A two-bladed folding propeller lifts a heavy drone. Design the blade for the rotors that turn anticlockwise, seen from above.
- Pivot: upright, 38 mm from the shaft. A bronze bush, 10 mm outside and 9 mm long, is pressed into the blade and turns on a 6 mm pin.
- The root lies between two flat thrust washers, 20 mm across and 9 mm apart. Disc springs under the lower one take up the root's tolerance and give the pivot its friction.
- Posts beside the shaft come within 20 mm of the pivot's axis; the root must swing past them as the blade folds, 112.5° either way.
- Tip: 387 mm from the pivot.
- Lift of the pair: 88 N at 2,600 rpm in hover, 156 N at full speed, 3,600 rpm at most.
- Rain, dust, -10 to +40 °C.
- 600 a year, alike enough to be paired by their moment about the shaft, in classes of 20 g mm.

At 600 a year a mould pays, and it repeats the twisted shape closely enough for pairing. PA6-GF30 is stiff and tough for its price.

The blade weighs about 111 g, with its centre of mass some 200 mm from the shaft, so it pulls 0.111 x 0.20 x 377² = 3.2 kN at full speed. The weakest section, beside the eye, has about 138 mm², which gives a mean of 23 MPa.

The root is a 28 mm disc, 9 mm thick to fill the gap between the washers. So thick a lump would cool slowly and sink, so 2 mm grooves core it from both faces down to a 3 mm web. They follow the pull round the eye and along the neck. If the neck thinned toward its edges from the eye on, the disc's rim would stand proud of it, by up to about 3 mm at those edges, and meet it in a sharp corner, from which glass-filled nylon cracks. So the neck leaves the disc at the full 9 mm over its whole width, keeps that to 16 mm from the pivot, past the rim, and thins to about 6 mm at 34 mm. In plan its sides turn out of the rim by only 14°, and the toolmaker stones the mould's edge there to a radius of 1 mm.

Outboard the chord grows to 73 mm, and to mid-span the thickness stays near 6 mm for stiffness against flutter. The pitch falls from 18° to 7.5° at the tip, where the air meets the blade faster.

The part in CadQuery (millimetres):

```python
"""Blade CCW."""

import math
import cadquery as cq

SIDES = (1, -1)
BLADE_PIVOT = 38
ROOT_T = 9
ROOT_R = 14
NECK_S = 34
CORE_W, CORE_R, CORE_Y, CORE_WEB, CORE_END = 2, 10, 7.3, 3, 48  # narrow grooves core the root from both faces, along the stress, and fade out
EYE_D = 10
PROPELLER_D = 850
BLADE_TIP = PROPELLER_D / 2 - BLADE_PIVOT
BLADE_ROWS = [  # distance from the pivot, leading edge, trailing edge, thickness, land at the edges, bluntness, the back's share of the thickness, angle
    (2, 13.6, -13.6, 10.6, 10, 2, 0.5, 0), (20, 13.8, -13.8, 9.2, 8.6, 2, 0.5, 0), (NECK_S, 15, -17, 6.2, 4.5, 2, 0.5, 0), (60, 19, -28, 6, 1.5, 1.4, 0.7, 13),
    (90, 24, -42, 6, 0.9, 1, 0.92, 18), (130, 25, -45, 6, 0.9, 1, 0.92, 17), (190, 24, -42, 5.8, 0.9, 1, 0.92, 14), (260, 21, -36, 4.8, 0.9, 1, 0.92, 11),
    (330, 16, -28, 3.2, 0.9, 1, 0.92, 9), (370, 10, -21, 2.2, 0.9, 1, 0.92, 8), (BLADE_TIP, 0, -15, 1.6, 0.9, 1, 0.92, 7.5)]


def polar(r, angle):
    return r * math.cos(math.radians(angle)), r * math.sin(math.radians(angle))


def eased(rows, s):
    """The row at s on a smooth curve through the rows, which never overshoots them."""
    rates = [[(v - u) / (b[0] - a[0]) for u, v in zip(a, b)] for a, b in zip(rows, rows[1:])]
    slopes = [rates[0], *([2 * p * q / (p + q) if p * q > 0 else 0 for p, q in zip(a, b)] for a, b in zip(rates, rates[1:])), rates[-1]]
    k = min(max(sum(row[0] <= s for row in rows) - 1, 0), len(rows) - 2)
    h = rows[k + 1][0] - rows[k][0]
    t = (s - rows[k][0]) / h
    return [(1 + 2 * t) * (1 - t) ** 2 * a + t * (1 - t) ** 2 * h * p + t * t * (3 - 2 * t) * b + t * t * (t - 1) * h * q
            for a, b, p, q in zip(rows[k], rows[k + 1], slopes[k], slopes[k + 1])]


BLADE_STATIONS = [BLADE_ROWS[0][0] + (BLADE_TIP - BLADE_ROWS[0][0]) * math.sin(math.pi * k / 48) ** 2 for k in range(25)]  # closer at both ends


def aerofoil(s):
    """The blade's section: blunt edges, thickest a third back, flatter below than above."""
    _, lead, trail, thick, land, blunt, back, angle = eased(BLADE_ROWS, s)
    slope, sides = math.tan(math.radians(angle)), []
    for way, share in ((1, back), (-1, 1 - back)):
        points = []
        for f, full in ((0, 0), (0.05, 0.45), (0.15, 0.82), (0.33, 1), (0.55, 0.84), (0.78, 0.46), (1, 0)):
            y = lead + (trail - lead) * f
            points.append(cq.Vector(s, y, y * slope + way * (land / 2 + (thick - land) * share * full ** (1 / blunt))))
        sides.append(points)
    upper, lower = sides
    steps = [0, 0.09, 0.2, 0.37, 0.57, 0.79, 1]
    return cq.Wire.assembleEdges([
        cq.Edge.makeSpline(upper, parameters=steps),
        cq.Edge.makeLine(upper[-1], lower[-1]),
        cq.Edge.makeSpline(lower[::-1], parameters=[1 - t for t in steps[::-1]]),
        cq.Edge.makeLine(lower[0], upper[0]),
    ])


def root_cores():
    """A groove round the eye whose ends run on along the neck, and one between them."""
    bow = math.degrees(math.asin(CORE_Y / CORE_R))
    r_in, r_out = CORE_R - CORE_W / 2, CORE_R + CORE_W / 2
    y_in, y_out = CORE_Y - CORE_W / 2, CORE_Y + CORE_W / 2
    x_in, x_out = polar(CORE_R, bow)[0], math.sqrt(r_out ** 2 - y_out ** 2)
    middle = CORE_R - CORE_W - CORE_W / 2  # where the groove between them starts
    cores = (
        cq.Workplane("XY")
        .moveTo(CORE_END, y_out)
        .lineTo(x_out, y_out)
        .threePointArc((-r_out, 0), (x_out, -y_out))
        .lineTo(CORE_END, -y_out)
        .lineTo(CORE_END, -y_in)
        .lineTo(x_in, -y_in)
        .tangentArcPoint(polar(r_in, -bow), relative=False)
        .threePointArc((-r_in, 0), polar(r_in, bow))
        .tangentArcPoint((x_in, y_in), relative=False)
        .lineTo(CORE_END, y_in)
        .close()
        .moveTo((middle + CORE_END) / 2, 0)
        .slot2D(CORE_END - middle, CORE_W)
        .extrude(ROOT_T, both=True)
    )
    half = [(-ROOT_R, CORE_WEB / 2), (NECK_S - 2, CORE_WEB / 2), (CORE_END, ROOT_T / 2 + 0.5)]
    web = (
        cq.Workplane("XZ")
        .polyline(half + [(x, -z) for x, z in half[::-1]])
        .close()
        .extrude(ROOT_R, both=True)
    )
    return cores.cut(web)


def blade():
    part = (
        cq.Workplane("XY")
        .circle(ROOT_R)
        .extrude(ROOT_T / 2, both=True, taper=1.5)
        .union(cq.Workplane(obj=cq.Solid.makeLoft([aerofoil(s) for s in BLADE_STATIONS])))
    )
    for s in SIDES:  # flat between the washers; the flats run on past the disc's rim and fade into the neck without a step
        part = part.cut(
            cq.Workplane("XY", origin=(NECK_S / 2 - ROOT_R, 0, s * ROOT_T * 3 / 4))
            .box(NECK_S + 2 * ROOT_R, 4 * ROOT_R, ROOT_T / 2)
        )
    eye = cq.Workplane("XY").circle((EYE_D - 0.08) / 2).extrude(ROOT_T, both=True)
    return part.cut(root_cores()).cut(eye)


result = blade()
```
